All of a washdown robot's motor cables leave its drum-shaped body at one point, four of Ø8 and four of Ø6. We need ten of these outlets a year.

The drum is 3 mm stainless, 300 mm in outside radius, with a Ø50 hole in its side; from 10 mm below the hole's centre the wall curves away inward. Outside, a bought conduit fitting screws on with an M63 × 1.5 female thread, 11 mm deep, and seals on the outlet's end face. The conduit's bore is Ø44. The joint to the drum must stand hot jets of water for good, and the cables are drawn through by hand.

A permanent, watertight joint to a stainless drum means a weld, so the outlet is of 304 too, turned from hollow bar. An 8 mm spigot, 0.15 mm under the hole's radius, centres it in the drum. The Ø65 body stops against the outside. Because the wall curves, the flat shoulder stands off by up to about 3 mm at its lower edge, and the weld has to fill that.

The bore is Ø44 like the conduit's, so the cables meet no step; they fill about a fifth of it. Both mouths are chamfered for the cables' sake.

The tube stands 55 mm out of the drum. The last 12 mm carry the M63 × 1.5 thread, behind a 3 mm relief where the threading tool runs out. That puts 43 mm between the weld and the first thread, which keeps the heat away from it and leaves room to grip the fitting.

The model, in CadQuery:

```python
"""Entry tube."""

import cadquery as cq

BOWL_R = 300
NECK_HOLE = 50
ENTRY_D = 65
ENTRY_END = 355
CONDUIT_BORE = 44
ENTRY_THREAD = 63
ENTRY_THREAD_L = 12

ENTRY_L = ENTRY_END - BOWL_R
ENTRY_R, ENTRY_RELIEF = ENTRY_THREAD / 2, (ENTRY_L - ENTRY_THREAD_L - 3, ENTRY_L - ENTRY_THREAD_L)
ENTRY_TUBE = [(CONDUIT_BORE / 2 + 1, -8), (NECK_HOLE / 2 - 0.6, -8), (NECK_HOLE / 2 - 0.15, -7.5), (NECK_HOLE / 2 - 0.15, 0), (ENTRY_D / 2, 0), (ENTRY_D / 2, ENTRY_RELIEF[0]),
              (ENTRY_R - 1.2, ENTRY_RELIEF[0]), (ENTRY_R - 1.2, ENTRY_RELIEF[1]), (ENTRY_R, ENTRY_RELIEF[1]), (ENTRY_R, ENTRY_L - 1), (ENTRY_R - 1, ENTRY_L),
              (CONDUIT_BORE / 2 + 1, ENTRY_L), (CONDUIT_BORE / 2, ENTRY_L - 1), (CONDUIT_BORE / 2, -7)]


def make_entry_tube():
    """Its end is threaded for the conduit's fitting"""
    return cq.Workplane("XZ").polyline(ENTRY_TUBE).close().revolve(360, (0, 0, 0), (0, 1, 0))


result = make_entry_tube()
```
